- A fixed pivot for a small interlock lever in a switch.
- Lever: 4 mm thick, with a reamed 8 mm hole. It must swing freely with its near face 4 mm from the frame.
- Frame: a 3 mm plate lying on a 1.5 mm wall, both with 8.2 mm holes. The joint must also hold the two together.
- The lever is held on by a DIN 6799 ring, size 6, 0.7 mm thick, and must come off for service.
- Worst load: 1,130 N across the pivot, at the middle of the lever, when someone forces the handle against the interlock.
- Two in each switch: 3,000 a year. Greased, indoors.

Spacer, pivot and fixing are all round and on one axis, so the stud is turned from bar in one piece. S355 is soft enough for its tail to be spun over without splitting, and strong enough for the load.

A 12 mm collar, 4 mm long, sets the lever's distance. The 7.9 mm pivot runs 4.3 mm to the ring's groove, which leaves 0.3 mm of end play. The groove is 6 mm in diameter and 0.75 wide, with 2 mm of pin beyond it and a 0.5 mm chamfer to start the lever.

The 8 mm tail passes through both sheets, 4.5 mm in all, and is riveted to an 11 mm head. The load acts 6 mm from the frame. Without help from the collar the tail would see 1,130 x 6 / 50.3 = 135 MPa, well under yield. Zinc plating comes before riveting.

CAD program (CadQuery, mm):

```python
"""Lever stud."""

import cadquery as cq

SHEET = 1.5
FRAME_T = 3
LEVER = 4
PIN = 7.9
PLAY = 0.3
STUD_COLLAR = 12
TAIL = 8
HEAD_H = 1.5
RING = (12, 6, 0.7)
WALL_GRIP = SHEET + FRAME_T
LEVER_LIFT = 4


def shoulders(steps, z=0):
    """Cylinders of (diameter, length), one on the other."""
    piece = cq.Workplane("XY")
    for d, length in steps:
        level = cq.Workplane("XY", origin=(0, 0, z))
        piece = piece.copyWorkplane(level).circle(d / 2).extrude(length)
        z += length
    return piece


def riveted(steps, grip, tail=TAIL, nose=0.5, head_h=HEAD_H):
    """A turned piece that seats on z = 0; its tail passes through the grip and is spun over."""
    head = tail + 2 * HEAD_H
    piece = shoulders(steps).faces(">Z").edges().chamfer(nose)
    return piece.union(shoulders([(head, head_h), (tail, grip)], -grip - head_h))


def pivot(carries, d=PIN, clip_ring=RING):
    """Steps of a pin that is grooved for a DIN 6799 ring."""
    return [(d, carries + PLAY), (clip_ring[1], clip_ring[2] + 0.05), (d, 2)]


result = riveted([(STUD_COLLAR, LEVER_LIFT), *pivot(LEVER)], WALL_GRIP)
```
